At each end of a packing machine's traverse, an upright steel plate carries a shock absorber that stops the carriage. Design the piece between this plate and the top of an 80 mm square stainless beam with 2.5 mm walls and 4 mm corner radii. The plate is 70 mm wide and 20 mm thick; take its back face, away from the carriage, as datum. The absorber's axis is 52 mm above the beam and pushes the plate backward with up to 2,400 N at every landing. At the tighter end, a rail pad on the beam starts 54 mm in front of the datum. Behind the datum the top is free for 100 mm, though at the other end the beam stops after 25 mm against a flush cross rail. The hall is dry and wiped down daily; 480 are needed a year.

The blow tips the plate with 2,400 N x 52 mm = 125 N m. Standing directly on the beam, a 20 mm thick plate would turn this into about 6.2 kN at each edge, on a wall only 2.5 mm thick. A foot 100 mm long brings the pair of forces down to about 1.25 kN.

The foot reaches 55 mm behind the datum, where the blow presses down, and 45 mm in front, which leaves 9 mm to the nearer rail pad. At the other end its last 30 mm lie on the cross rail and are welded to it. Its 70 mm width matches the plate and stays on the beam's 72 mm flat.

At 15 mm thick, the rear overhang bends with at most 1.25 kN x 55 mm = 69 N m. The section of 70 x 15 mm then sees about 26 MPa. A plain length sawn from 304 flat bar does all this, welds to both neighbours and needs no holes.

CAD program (FreeCAD, mm):

```python
"""Buffer foot."""

import FreeCAD as App
import Part
from FreeCAD import Vector

BUFFER_W = 70
BUFFER_FOOT, BUFFER_FOOT_T = (-55, 45), 15  # from the back of its plate; it spreads the blow along the thin-walled beam

foot = Part.makeBox(
    BUFFER_W,
    BUFFER_FOOT[1] - BUFFER_FOOT[0],
    BUFFER_FOOT_T,
    Vector(-BUFFER_W / 2, BUFFER_FOOT[0], 0),
)

result = foot
Part.show(result)
```
